- Carries a bevel pinion at the end of a crawler's drive block and takes torque from a clutch.
- Positions are measured from the block's rear face, positive toward the pinion.
- Clutch rotor: 8 mm bore with a flat 3 mm from the centre; the shaft may enter it from −35 to −49.
- Bearing 8 × 22 × 7 at −32 to −25; bearing 10 × 22 × 6 at −6 to 0. Both inner rings are pressed on.
- Pinion: starts at 1; bore 10 for 8 mm, then 8; a 3 mm cross hole at 4.5.
- Torque 4.8 N m, peak 7.9. At the peak the teeth push tangentially with 835 N at 14.
- Greased, inside a dry hull.
- 200 a year.

The pinion overhangs its bearing, so bending decides this shaft more than torque. At the peak 835 N × 17 mm = 14 N m act at the rear bearing, which is 145 MPa in a 10 mm section. In 8 mm it would be almost double. That calls for a strong steel, 42CrMo4, turned and then ground at the bearing seats.

The shaft stays 10 mm thick under the pinion's hub, because the 3 mm cross hole weakens it there. I estimate about 270 MPa at the hole's edge at the peak, still to be tested. Past the hub it drops to 8 mm and ends at 16.

A 12 mm collar fills the space between the bearings, and both inner rings are pressed against it. The clutch end has one flat, 14 mm long, which drives without a key.

The part in OpenSCAD (millimetres):

```openscad
// Pinion shaft. z = 0 lies in the drive block's rear face.

$fn = 96;

eps = 0.01;

K5 = 0.006;
PIN_AT = 3.5;
PIN_D = 3;
BLOCK_WALL = 35;
BLOCK_SEAT = 32;
SHAFT_D = 8;
SHAFT_FLAT = 3;
SHAFT_IN = 14;
// the shaft is thicker under its rear bearing, and under the pinion's hub and pin
PINION_SEAT = 10;
PINION_SEAT_L = 8;
COLLAR_D = 12;
CHAMFER = 0.5;

SHAFT_FROM = -BLOCK_WALL - SHAFT_IN;
SHAFT_TO = 16;
front = 7 - BLOCK_SEAT;
rear = -6;

r = SHAFT_D / 2;
seat = (SHAFT_D + K5) / 2;
hub = PINION_SEAT / 2;
hub_seat = (PINION_SEAT + K5) / 2;
hub_end = PINION_SEAT_L + 0.7;

// Half the section of the shaft, as (r, z).
module half_section() {
    polygon([
        [0, SHAFT_FROM],
        [r - CHAMFER, SHAFT_FROM],
        [r, SHAFT_FROM + CHAMFER],
        [r, -BLOCK_SEAT],
        [seat, -BLOCK_SEAT],
        [seat, front],
        [COLLAR_D / 2, front],
        [COLLAR_D / 2, rear],
        [hub_seat, rear],
        [hub_seat, 0],
        [hub, 0],
        [hub, hub_end - CHAMFER],
        [hub - CHAMFER, hub_end],
        [r, hub_end],
        [r, SHAFT_TO - CHAMFER],
        [r - CHAMFER, SHAFT_TO],
        [0, SHAFT_TO]
    ]);
}

module shaft() {
    difference() {
        rotate_extrude() half_section();

        // flat at the front end
        translate([SHAFT_FLAT, -SHAFT_D / 2, SHAFT_FROM - eps])
            cube([r, SHAFT_D, SHAFT_IN + eps]);

        // pin hole through the pinion's seat
        translate([0, 0, 1 + PIN_AT])
            rotate([0, 90, 0])
                cylinder(d = PIN_D, h = PINION_SEAT + 2, center = true);
    }
}

shaft();
```
